The protective earth wires of a wall-hung power cabinet meet in one place, where an installer connects them with a screwdriver from the front.

- It lies flat on a steel deck, held by two M4 threads 90 apart on a level line.
- Six wires of up to 10 mm², up to 5 across in their ferrules. Some come from below and some from above.
- Each wire has its own clamp, so that one can be loosened without the others.
- The strip of deck that is free for it is 36 high.
- It carries current only in a fault, but the clamps must stay tight for years.
- Number a year: 60,000.

Wires come from both sides, so each way goes right through the bar and a screw from the front clamps it. Drawn brass C360 suits this: it drills and taps cleanly and doesn't rust under the screws. The bar is sawn to 104 from 10 × 12 section, so only holes remain to be made.

The six ways are 5.5 across at 12 pitch, which leaves 6.5 of brass between them. Their axes lie 4.5 above the deck: 1.75 of floor underneath, and 4.75 above for the M4 thread. That is nearly seven turns, enough to tighten hard on a 10 mm² wire. It is also why the bar stands 12 high.

The ways are drilled before the threads that cross them. Two plain 4.5 holes, 90 apart and outside the ways, take the fixing screws.

The part in FreeCAD (millimetres):

```python
"""Earth bar."""

import FreeCAD as App
import Part
from FreeCAD import Vector


class Zone:
    """A rectangle seen from the front: x from the cabinet's middle, heights from the lower edge of its front."""

    def __init__(self, left, right, low, high):
        self.left = left
        self.right = right
        self.low = low
        self.high = high

    @property
    def size(self):
        return self.right - self.left, self.high - self.low

    @property
    def middle(self):
        return (self.left + self.right) / 2, (self.low + self.high) / 2

    def local(self, spots):
        """The spots as measured from this zone's middle."""
        return [(spot[0] - self.middle[0], spot[1] - self.middle[1]) for spot in spots]


def grid(xs, heights):
    return [(x, h) for h in heights for x in xs]


def row(middle, pitch, count):
    return [middle + pitch * (k - (count - 1) / 2) for k in range(count)]


CLEAR = {3: 3.4, 4: 4.5, 5: 5.5, 6: 6.6, 8: 9, 10: 11}
EARTH_BAR, EARTH_BAR_HIGH, EARTH_WAY_D, EARTH_WAY_Z = Zone(50, 154, 65, 75), 12, 5.5, 4.5
EARTH_WAYS = grid(row(EARTH_BAR.middle[0], 12, 6), [EARTH_BAR.middle[1]])
EARTH_BAR_SCREWS = grid(row(EARTH_BAR.middle[0], 90, 2), [EARTH_BAR.middle[1]])

ways = EARTH_BAR.local(EARTH_WAYS)
length, depth = EARTH_BAR.size
bar = Part.makeBox(length, depth, EARTH_BAR_HIGH, Vector(-length / 2, -depth / 2, 0))

holes = []
for x, y in ways:
    holes.append(Part.makeCylinder(EARTH_WAY_D / 2, depth, Vector(x, y - depth / 2, EARTH_WAY_Z), Vector(0, 1, 0)))
    holes.append(Part.makeCylinder(4 / 2, EARTH_BAR_HIGH, Vector(x, y, EARTH_WAY_Z)))
for x, y in EARTH_BAR.local(EARTH_BAR_SCREWS):
    holes.append(Part.makeCylinder(CLEAR[4] / 2, EARTH_BAR_HIGH, Vector(x, y, 0)))

result = bar.cut(holes).removeSplitter()
Part.show(result)
```
